- Needed: a clamp that presses the edge of a 3 mm rubber sheet flat against a 2 mm steel flange, on a splash hood.
- Four M5 studs or screws stand in a row, at −168, −56, 56 and 168 mm from the middle.
- The flange is 22 mm high and 404 mm long at its root. The fasteners' row lies 8 mm from its free edge.
- Rubber is changed on site, with gloves on; fingers run along this part.
- Concrete chips and water hit it. A chip caught in the rubber may tug with about 200 N.
- Six places in each machine, 240 a year: four on the hood's flanges, and two under its 2 mm steel roof, one on each side of a slot, where the fasteners' row lies 9 mm from the slot's edge.

Nuts alone would pinch the rubber at four points and let it tear there. A flat strip spreads their clamp along the row.

It is laser-cut from 2 mm stainless 304, which stands the wet without a coating that chips would knock off. At 16 mm wide it reaches the flange's free edge, 8 mm from the fasteners, and leaves 6 mm of the flange free above. The length of 360 mm runs 12 mm past the outer fasteners.

The holes are 5.5 mm, so that four studs enter without filing. The pattern is symmetrical, and the strip fits either way round and either face up.

The corners have a 3 mm radius. Its long edges are broken by 0.3 mm on both faces, because gloves and rubber both meet them.

The model, in FreeCAD:

```python
"""Curtain strip."""

import FreeCAD as App
import Part
from FreeCAD import Vector

CLEAR = {3: 3.4, 4: 4.5, 5: 5.5, 6: 6.6, 8: 9, 10: 11, 12: 13.5}
SHEET_BREAK = 0.3
STRIP, STRIP_SCREWS = (360, 16, 2), (-168, -56, 56, 168)


def top(points, z):
    return [Vector(x, y, z) for x, y in points]


def bore(shape, spots, d, depth):
    """A hole below each spot."""
    return shape.cut([Part.makeCylinder(d / 2, depth, spot, Vector(0, 0, -1)) for spot in spots])


def brushed(sheet, thick, size):
    """Breaks the edges between a sheet's faces and its cuts, but for those of round holes; size 0 leaves it as cut."""
    if not size:
        return sheet
    return sheet.makeChamfer(size, [e for e in sheet.Edges if not e.isClosed() and abs(e.Length - thick) > 0.01])


STRIP_HOLES = [(x, 0) for x in STRIP_SCREWS]
edge = SHEET_BREAK

strip = Part.makeBox(*STRIP, Vector(-STRIP[0] / 2, -STRIP[1] / 2, 0))
strip = strip.makeFillet(3, [e for e in strip.Edges if e.BoundBox.ZLength > STRIP[2] / 2])
strip = bore(strip, top(STRIP_HOLES, STRIP[2]), CLEAR[5], STRIP[2])

result = brushed(strip, STRIP[2], edge)
Part.show(result)
```
